Four arms hold a propeller guard behind a flooded hull, eight a year. Positions are stations aft of the nose and radii from the axis. Inside, a 5 mm gusset lies 8 mm beside the arm's mid-plane, with M6 holes at 2,385 and 2,425, radius 106. The arm leaves through an 18 mm slot in the 3.5 mm skin, open from 2,350 to the skin's end at 2,526; the skin's radius is 194 at 2,358 and 159 at 2,440. The guard runs from 2,527 to 2,662, with a groove 16.6 mm wide whose floor is at radius 240 and 4.2 mm screws at 2,552, 2,580 and 2,608. At the two side arms the skin's aft edges also need M4 fixings at 2,497, 9 degrees to each side. A turn at 4 knots puts about 60 N sideways on each arm, and ropes must not catch on it.

One piece has to join the gusset, the skin and the guard, so I print it in PA12, where the odd shape costs nothing extra.

It is a 16 mm plate that fits the guard's groove and lies flat against the gusset. Its tang goes down to radius 86 and takes both M6 bolts. Outside, the leading edge sweeps back to radius 274 at 2,452, so a rope slides off aft, and its corners are rounded to 3.5 mm. The arm then runs along the guard as a rib, with the screw heads sunk into it.

The arm thins to about 25 × 16 mm at the guard's front edge, but the stress is highest near where it levels out, some 14 mm ahead of that edge, at about 27 × 16 mm. There 60 N on an 81 mm lever makes 4.9 N m, or about 4 MPa.

A strip of the same width fills the skin's slot behind the arm. Under the skin, two ears have holes for self-tapping M4 inserts, because threads cut in nylon would wear. Only the side arms need the inserts, but one shape serves all four.

The part in FreeCAD (millimetres):

```python
"""Strut. Swept back from the hull, then along the duct as a rib; its tang is bolted to a gusset, and two ears hold the shells' ends."""

import math

import FreeCAD as App
import Part
from FreeCAD import Vector

MID_X, HULL_R = 1420, 365
CROWN_R, CROWN_ANGLE, SHOULDER_R = 3420, 6, 1980
STERN_ANGLE, FLARE_R, FLARE_ANGLE = 23, 300, 10
HULL_END = 2526
SKIN = 3.5
EDGE_SCREWS = {"fore": (230, 35), "aft": (2497, 9)}  # at the shells' free ends: station, angle from the seam
HEAD_PLAY = 0.4
SCREW_SHOULDERS = {"Shell screw": 4.5, "Edge screw": 5, "Bracket screw": 15}
EAR_X = (2487, 2509)
EAR_T = 10
EAR_ANGLE = 26
INSERT_D = 6.5
INSERT_L = 8
INSERT_PILOT_D = 5.9
GUSSET_Z = (82, 130)
DUCT_X = 2527
DUCT_L = 135
STRUT_T, STRUT_ROOT, STRUT_APEX, STRUT_END_R = 16, (2358, 2440), (2452, 274), 250
STRUT_SEAT_R = 240
DUCT_SCREW_R = 248
DUCT_SCREW_X = (2552, 2580, 2608)
TANG_X, TANG_R, STRUT_BOLT_X = (2365, 2450), 86, (2385, 2425)
CLEAR = {3: 3.4, 4: 4.5, 5: 5.5, 6: 6.6, 8: 9}
X = Vector(1, 0, 0)
Y = Vector(0, 1, 0)


def sin(degrees):
    return math.sin(math.radians(degrees))


def cos(degrees):
    return math.cos(math.radians(degrees))


def outline(points):
    """A closed face through the points in the XZ plane; a third number rounds that corner."""
    corners = [Vector(p[0], 0, p[1]) for p in points]
    bends = []
    for i, p in enumerate(points):
        corner = corners[i]
        if len(p) == 3:
            r = p[2]
            back = (corners[i - 1] - corner).normalize()
            ahead = (corners[(i + 1) % len(corners)] - corner).normalize()
            half = back.getAngle(ahead) / 2
            start = corner + back * (r / math.tan(half))
            middle = corner + (back + ahead).normalize() * (r / math.sin(half) - r)
            stop = corner + ahead * (r / math.tan(half))
            bends.append((start, middle, stop))
        else:
            bends.append((corner,))
    edges = []
    for bend, following in zip(bends, bends[1:] + bends[:1]):
        if len(bend) == 3:
            edges.append(Part.Arc(*bend).toShape())
        edges.append(Part.LineSegment(bend[-1], following[0]).toShape())
    return Part.Face(Part.Wire(edges))


def plate(face):
    """The strut's thickness, centred on a face in the XZ plane."""
    return face.translated(Y * (-STRUT_T / 2)).extrude(Y * STRUT_T)


def knots(inset=0):
    """Station, radius and slope at each end of the stern's cones and flare, inset from the skin."""
    x, r = MID_X + CROWN_R * sin(CROWN_ANGLE), HULL_R - CROWN_R * (1 - cos(CROWN_ANGLE))
    x += SHOULDER_R * (sin(STERN_ANGLE) - sin(CROWN_ANGLE))
    r -= SHOULDER_R * (cos(CROWN_ANGLE) - cos(STERN_ANGLE))
    line = [(x, r, -STERN_ANGLE)]
    end = HULL_END - FLARE_R * (sin(STERN_ANGLE) - sin(FLARE_ANGLE))
    r -= (end - x) * sin(STERN_ANGLE) / cos(STERN_ANGLE)
    line.append((end, r, -STERN_ANGLE))
    r -= FLARE_R * (cos(FLARE_ANGLE) - cos(STERN_ANGLE))
    line += [(HULL_END + s * cos(FLARE_ANGLE), r - s * sin(FLARE_ANGLE), -FLARE_ANGLE) for s in (0, 50)]
    return [(x + inset * sin(a), r - inset * cos(a), a) for x, r, a in line]


def skin(x, inset=0):
    """Radius and slope at a station."""
    points = knots(inset)
    k = len([p for p in points if p[0] <= x])
    (x0, r0, a0), (x1, _, a1) = points[k - 1], points[k]
    if a0 == a1:
        return r0 + (x - x0) * sin(a0) / cos(a0), a0
    arc = (x1 - x0) / (sin(a0) - sin(a1))
    a = math.degrees(math.asin(sin(a0) - (x - x0) / arc))
    return r0 + arc * (cos(a) - cos(a0)), a


def radius(x, inset=0):
    return skin(x, inset)[0]


def meridian(x0, x1, inset):
    stations = [x0, *(p[0] for p in knots(inset) if x0 + 1 < p[0] < x1 - 1), x1]
    edges = []
    for a, b in zip(stations, stations[1:]):
        points = [Vector(x, 0, radius(x, inset)) for x in (a, (a + b) / 2, b)]
        if skin(a + 0.5, inset)[1] == skin(b - 0.5, inset)[1]:
            edges.append(Part.LineSegment(points[0], points[2]).toShape())
        else:
            edges.append(Part.Arc(*points).toShape())
    return edges


def strip(x0, x1, outer, inner):
    """The half section from x0 to x1, between two insets."""
    fore, aft = [
        Part.LineSegment(Vector(x, 0, radius(x, outer)), Vector(x, 0, radius(x, inner))).toShape() for x in (x0, x1)
    ]
    return Part.Face(Part.Wire([*meridian(x0, x1, outer), aft, *reversed(meridian(x0, x1, inner)), fore]))


def on_skin(x, roll):
    """The point of the skin at a station, roll degrees from the crown toward -y, and its outward normal."""
    r, a = skin(x)
    out = Vector(0, -sin(roll), cos(roll))
    return X * x + out * r, out * cos(a) - X * sin(a)


def insert_bores(point, normal):
    """Behind a point of the skin: the insert's face lies so deep that the edge screw's head stands clear of the shell."""
    face = SCREW_SHOULDERS["Edge screw"] - HEAD_PLAY
    d, depth = INSERT_D + 0.3, face - 0.5
    mouth = point + normal * 2
    along = normal * -1
    return [
        Part.makeCylinder(d / 2, depth + 2, mouth, along),
        Part.makeCone(d / 2, 0, 0.3 * d, point + along * depth, along),
        Part.makeCylinder(INSERT_PILOT_D / 2, face + INSERT_L + 4, mouth, along),
    ]


lead, trail = STRUT_ROOT
end = DUCT_X + DUCT_L

blade = plate(outline([
    (lead, radius(lead) - 2),
    (*STRUT_APEX, 14),
    (end, STRUT_END_R, 5),
    (end, STRUT_SEAT_R),
    (DUCT_X - 28, STRUT_SEAT_R, 30),
    (trail - 12, radius(trail) - 6),
    (TANG_X[0], radius(trail) - 6),
]))


def leading(p):
    return p.x < STRUT_APEX[0] - 30 and p.z > radius(lead)


flanks = [e for e in blade.Edges if abs(e.CenterOfMass.y) > STRUT_T / 2 - 0.1]
crest = [e for e in flanks if e.CenterOfMass.z > STRUT_SEAT_R + 8 or leading(e.CenterOfMass)]
blade = blade.makeFillet(3.5, crest)

tang = Part.makeBox(TANG_X[1] - TANG_X[0], STRUT_T, radius(TANG_X[1], SKIN) + 2 - TANG_R,
                    Vector(TANG_X[0], -STRUT_T / 2, TANG_R))
rib = plate(strip(trail - 30, HULL_END, 0, SKIN + 3))
ears = strip(*EAR_X, SKIN + 0.2, SKIN + EAR_T).rotated(Vector(), X, -EAR_ANGLE / 2).revolve(Vector(), X, EAR_ANGLE)
piece = blade.fuse([tang, rib, ears]).removeSplitter()

bores = []
screw_x, angle = EDGE_SCREWS["aft"]
for side in (-1, 1):
    bores += insert_bores(*on_skin(screw_x, side * angle))
for x in STRUT_BOLT_X:
    bores.append(Part.makeCylinder(CLEAR[6] / 2, STRUT_T + 2, Vector(x, -STRUT_T / 2 - 1, sum(GUSSET_Z) / 2), Y))
for x in DUCT_SCREW_X:
    bores.append(Part.makeCylinder(CLEAR[4] / 2, DUCT_SCREW_R - STRUT_SEAT_R, Vector(x, 0, STRUT_SEAT_R)))
    bores.append(Part.makeCylinder(8.6 / 2, STRUT_APEX[1] - DUCT_SCREW_R, Vector(x, 0, DUCT_SCREW_R)))

result = piece.cut(bores)
Part.show(result)
```
